A satellite receiver rides on top of a drone, about 20 mm above speed controllers that switch up to 18.5 A. You are designing the lower half of its case, 200 a year.

The circuit board is 29.6 x 43.6 x 1.6 mm with 2 mm corner radii, and has 2.2 mm holes at ±12.5, ±19.5 mm from its centre. Its upper face must lie 8.2 mm above the case's underside, with at least 4 mm free below it for parts. The lid is 33 x 47 mm with 3.5 mm corners. It has holes for M2 screws in line with the board's, and presses on the board's corners. Board thickness varies by a tenth or so, and the board must never rattle. The underside is held by adhesive tape. Vibration is constant, the weather dry.

The noise from below calls for a metal case, and the M2 threads want metal too. At 200 a year it is milled from solid 6061-T6, tumbled and anodised with the threads masked.

The outline follows the lid. Walls are 1.5 mm and the floor 1.2 mm. Each corner keeps a 7 mm land, which carries the board and has an M2 thread 4.5 mm deep. Between the lands the pocket goes down to the floor and leaves 5.4 mm under the board.

The board drops into a recess with 0.2 mm of play all round. The rim is 0.2 mm lower than the board's upper face, so the lid always lands on the board first and clamps it, even if the board is a tenth thin. Inner corners have a 2.2 mm radius, which a 4 mm cutter can follow. The outer rim is broken by 0.3 mm.

The part in build123d (millimetres):

```python
"""Receiver tub."""

from build123d import *

M3 = 3
M2 = 2
PITCH = {M3: 0.5, M2: 0.4}
LEAD_IN = 0.4
BOARD_T = 1.6
CASE_WALL = 1.5
CASE_SKIN = 1.2
CASE_R = 3.5
CASE_LAND = 7
CASE_SCREW_IN = 4
LID_H = 4.8
POCKET_R = 2.2
CASE_THREAD = 4.5
CASE_SEAM = 0.2
RIM_BREAK = 0.3  # on the outer edges of tub and lid, where they meet
RECEIVER = (33, 47, 13 - LID_H)
DOWN = (Align.CENTER, Align.CENTER, Align.MAX)
SIDES = (1, -1)


def corners(x, y):
    return [(i * x, j * y) for i in SIDES for j in SIDES]


def drilled(d, depth):
    """A hole down from each current location."""
    Cylinder(d / 2, depth, align=DOWN, mode=Mode.SUBTRACT)


def tapped(d, depth):
    """A blind thread down from each current location; its core hole goes three pitches deeper."""
    drilled(d, depth)
    drilled(d - PITCH[d], depth + 3 * PITCH[d])


def case_screws(case):
    return corners(case[0] / 2 - CASE_SCREW_IN, case[1] / 2 - CASE_SCREW_IN)


def case_room(case):
    """The pocket of a case, which leaves a land for a screw in each corner."""
    w, length, _ = case
    with BuildSketch() as room:
        Rectangle(w - 2 * CASE_WALL, length - 2 * CASE_LAND)
        Rectangle(w - 2 * CASE_LAND, length - 2 * CASE_WALL)
        fillet(room.vertices(), POCKET_R)
    return room.sketch


case = RECEIVER

w, length, h = case
with BuildPart() as tub:
    with BuildSketch():
        RectangleRounded(w, length, CASE_R)
    extrude(amount=h - CASE_SEAM)
    chamfer(tub.faces().sort_by(Axis.Z)[0].edges(), LEAD_IN)
    chamfer(tub.faces().sort_by(Axis.Z)[-1].edges(), RIM_BREAK)
    extrude(Plane.XY.offset(CASE_SKIN) * case_room(case), h, dir=(0, 0, 1), mode=Mode.SUBTRACT)
    with BuildSketch(Plane.XY.offset(h - BOARD_T)):
        RectangleRounded(w - 2 * CASE_WALL, length - 2 * CASE_WALL, POCKET_R)
    extrude(amount=BOARD_T, mode=Mode.SUBTRACT)
    with Locations(*[(x, y, h - BOARD_T) for x, y in case_screws(case)]):
        tapped(M2, CASE_THREAD)

result = tub.part
```
